- Meters liquid R134a into the evaporator of a chiller that gives about 400 W of cooling. It must need no setting. After each stop the pressures must even out through it in about three minutes.
- Datum: centre of the filter drier's outlet face; x forward, y right, z up, in mm. The outlet opens towards -y, bore 2.3, and takes 8 of tube.
- Evaporator: a brass plug with an upright 2.3 through-bore, from (-60, 0, 141.5) up to z = 153.5. Tank and plug are lowered on to this part, then brazed. The tube above the plug has a 7.6 bore.
- Spare length may lie over the base, whose top is at z = -48, within x = -88 to 9 and y = -105 to 0, up to z = 30. The base may be drilled there. The way up to the plug is free.
- Pressure 20 bar; the compressor nearby vibrates.
- 2,000 a year.

A long, narrow bore drops the pressure by friction alone, and it stays open after a stop, so the two sides can even out. I use drawn copper tube of 2.2 × 0.6 mm, which has a 1 mm bore. Its length is about 1.37 m, an estimate still to be tested against the cooling.

Most of that length is wound into 5.5 turns of 30 mm radius: 5.5 × 2π × 30 = 1,040 mm. The turns lie flat, at a pitch of 3 mm and about 6 mm above the base, where ties can hold them against vibration.

The half turn brings the outgoing end round to the plug's side. From there the tube runs in under the plug and rises straight, so the plug can be lowered over it.

Its tip ends 8 mm above the plug. Brazing alloy that creeps through the joint then stays away from the 1 mm opening. The three bends outside the coil have a radius of 8 mm.

The model, in FreeCAD:

```python
"""Capillary. The origin is the tube's inlet end, 8 mm inside the drier: the brief's datum lies at y = -8 here."""

import math

import FreeCAD as App
import Part
from FreeCAD import Vector

BOTTOM = 24
SKIN = 1
PLATE = 1.5
BASE_Z = BOTTOM + SKIN
SHELF_Z = 332.5
BAY_Z = BASE_Z + PLATE
TANK_X = 5
CAPILLARY_TUBE = (2.2, 0.6)
COIL_LEAD = 35
TAIL_Z = 220
SOCKET_LAP = 8
LOOP_R = 30
LOOP_TURNS = 5.5
LOOP_PITCH = 3
LOOP_Y = -55
LOOP_Z = 34
CAPILLARY_R = 8
CONDENSER_Z = (BAY_Z + SHELF_Z) / 2
TUBE_PITCH = 30
TUBE_ROWS = 8
DRIER_X = TANK_X + COIL_LEAD + 2 * LOOP_R
DRIER_Y = 80
DRIER_L = 80
RISER = (COIL_LEAD, 0)
ROWS = [CONDENSER_Z + TUBE_PITCH * ((TUBE_ROWS - 1) / 2 - k) for k in range(TUBE_ROWS)]
X = Vector(1, 0, 0)
Z = Vector(0, 0, 1)


def run(start, *moves):
    """The corners of a tube's path; each move names the coordinates that change."""
    points = [Vector(*start)]
    for move in moves:
        points.append(Vector(*(move.get(k, v) for k, v in zip("xyz", points[-1]))))
    return points


CAPILLARY_IN = run((DRIER_X, DRIER_Y - DRIER_L + SOCKET_LAP, ROWS[-1]), dict(y=-15), dict(z=LOOP_Z), dict(y=LOOP_Y))
CAPILLARY_OUT = run((TANK_X + RISER[0], LOOP_Y, LOOP_Z + LOOP_TURNS * LOOP_PITCH), dict(y=0), dict(z=TAIL_Z + 2 * SOCKET_LAP))
CAPILLARY = (CAPILLARY_IN, CAPILLARY_OUT, CAPILLARY_TUBE, CAPILLARY_R, X * -LOOP_R, LOOP_TURNS)


def centre_line(points, radius):
    """A wire through the points, with its square corners rounded."""
    edges = []
    start = points[0]
    for before, corner, after in zip(points, points[1:], points[2:]):
        back = (before - corner).normalize() * radius
        ahead = (after - corner).normalize() * radius
        middle = corner + (back + ahead) * (1 - math.sqrt(0.5))
        edges.append(Part.LineSegment(start, corner + back).toShape())
        edges.append(Part.Arc(corner + back, middle, corner + ahead).toShape())
        start = corner + ahead
    edges.append(Part.LineSegment(start, points[-1]).toShape())
    return Part.Wire(edges)


def swept(path, start, heading, d, wall, frenet=False):
    """A tube along a path; a helix takes the heading of the straight that it follows."""
    outer, inner = (
        path.makePipeShell([Part.Wire(Part.makeCircle(r, start, heading))], True, frenet)
        for r in (d / 2, d / 2 - wall)
    )
    return outer.cut(inner)


def coiled(lead_in, lead_out, tube, radius, to_centre, turns):
    """A tube that runs into an upright helix and out again."""
    first, last = ([p - lead_in[0] for p in points] for points in (lead_in, lead_out))
    rise = Z * (last[0] - first[-1]).z
    heading = first[-1] - first[-2]
    lefthand = heading.cross(to_centre).dot(rise) < 0
    helix = Part.makeHelix(rise.Length / turns, rise.Length, to_centre.Length, 0, lefthand)
    outward = to_centre * -1
    helix.Placement = App.Placement(
        first[-1] + to_centre, App.Rotation(outward, rise.cross(outward), rise, "ZXY")
    )
    tube_in = swept(centre_line(first, radius), first[0], first[1] - first[0], *tube)
    coil = swept(helix, first[-1], heading, *tube, frenet=True)
    tube_out = swept(centre_line(last, radius), last[0], last[1] - last[0], *tube)
    return tube_in.fuse([coil, tube_out]).removeSplitter()


result = coiled(*CAPILLARY)
Part.show(result)
```
